- A five-inch propeller for a freestyle quadcopter, turning anticlockwise seen from above.
- It must give 14.5 N of static thrust at 30,000 rpm from 0.2 N m.
- Datum: the motor's seat, a flat face 10.6 mm across, on the axis.
- A 5 mm shaft rises through it. An M5 nut with a 10 mm flange clamps the hub at 7 mm above the seat. There are no drive pins.
- Room: the next rotor's axis is 138 mm away and the body's edge 66 mm. The motor fills the space below the seat out to 15 mm from the axis. Further out, keep within 9 mm below the seat; keep within 13 mm above it.
- Pilots change it at the field and break many in crashes.
- 6,000 a year.

Crashes make this a consumable with a twisted shape, so it is moulded in one shot. Polycarbonate is tough enough to bend in a knock before it breaks.

Three blades reach 64.7 mm from the axis, which leaves 8.6 mm to an equal neighbour. They are widest, about 13.5 mm seen from above, at 26 mm radius, and thin from 2.8 mm at 10 mm radius to 1.3 mm at the tip. At full speed a 1.1 g blade centred at 30 mm pulls about 330 N, or 15 MPa on a root section of 22 mm², so the roots flare into the hub.

The nose is round and the trailing edge 0.4 mm. The section stays about 1 mm thick until the last tenth of the chord so that the plastic fills it, at the price of some drag.

The hub is 12.5 mm across and 7 mm high, with 0.6 degrees of draft. Its 5.04 mm bore centres it on the shaft, and friction on the motor's seat drives it.

The model, in CadQuery:

```python
"""Propeller CCW."""

import math
import cadquery as cq

SHAFT_D = 5
HUB_D, HUB_H, PROP_BORE, BLADES, CAMBER = 12.5, 7, SHAFT_D + 0.04, 3, 0.04  # standard 5 mm hub, snug on the shaft's plain shank
HUB_TAPER = HUB_H * math.tan(math.radians(0.6))
TRAILING_EDGE = 0.4
AEROFOIL = [(0, 0), (0.09, 0.68), (0.28, 0.92), (0.55, 1), (0.76, 0.99), (0.89, 0.88), (0.97, 0.6)]
BLADE = [(3.6, -4.6, 4.6, 2.9, 3.9, 5.2), (5.4, -4.1, 4.1, 2.6, 4.3, 4.3), (7.4, -3.9, 3.9, 2.1, 4.8, 3.4), (10, -4.6, 4.3, 1.5, 5.5, 2.8), (13, -5.8, 5.0, 0.9, 6.1, 2.4),
         (19, -7.2, 6.0, 0.6, 6.3, 2.1), (26, -7.2, 6.3, 0.6, 6.3, 1.8),
         (33, -6.6, 6.1, 0.8, 6.2, 1.6), (40, -5.9, 5.7, 1.1, 6.0, 1.5), (47, -5.2, 5.2, 1.7, 5.6, 1.4), (53, -4.6, 4.6, 2.2, 5.2, 1.4), (58, -4.1, 3.7, 2.6, 4.9, 1.35),
         (61.5, -3.8, 2.3, 2.9, 4.5, 1.3), (64.6, -3.5, -1.0, 3.2, 3.8, 1.3)]


def mean_line(row, share):
    """The point of a blade section's mean line at that share of the chord from the trailing edge."""
    _, tail, nose, low, high, _ = row
    return tail + (nose - tail) * share, low + (high - low) * share + CAMBER * (nose - tail) * 4 * share * (1 - share)


def aerofoil(row):
    """A blade section's points, from the trailing edge over the back, round the nose and back along the face."""
    edge = max(TRAILING_EDGE, row[5] - 2.3)  # the stalk by the hub is blunter
    back, face = ([(mean_line(row, s)[0], mean_line(row, s)[1] + side * (f * row[5] + (1 - f) * (1 - s) * edge) / 2) for s, f in AEROFOIL] for side in (1, -1))
    return [*back, mean_line(row, 1), *face[::-1]]


def propeller_blade():
    sections = []
    for row in BLADE:
        points = aerofoil(row)
        section = (
            cq.Workplane("YZ", origin=(row[0], 0, 0))
            .spline(points, parameters=list(range(len(points))))
            .close()
        )
        sections.append(section.val())
    return cq.Solid.makeLoft(sections)


blade = propeller_blade()
blades = cq.Workplane("XY").polarArray(0, 0, 360, BLADES).eachpoint(lambda loc: blade.moved(loc))
hub = cq.Workplane(obj=cq.Solid.makeCone(HUB_D / 2 + HUB_TAPER, HUB_D / 2, HUB_H)).rotate((0, 0, 0), (0, 0, 1), 60)
bore = (
    cq.Workplane("XZ")
    .polyline([(0, 0), (PROP_BORE / 2 + 0.5, 0), (PROP_BORE / 2, 0.5), (PROP_BORE / 2, HUB_H - 0.5), (PROP_BORE / 2 + 0.2, HUB_H), (0, HUB_H)])
    .close()
    .revolve(360, (0, 0, 0), (0, 1, 0))
)

result = hub.union(blades).cut(bore)
```
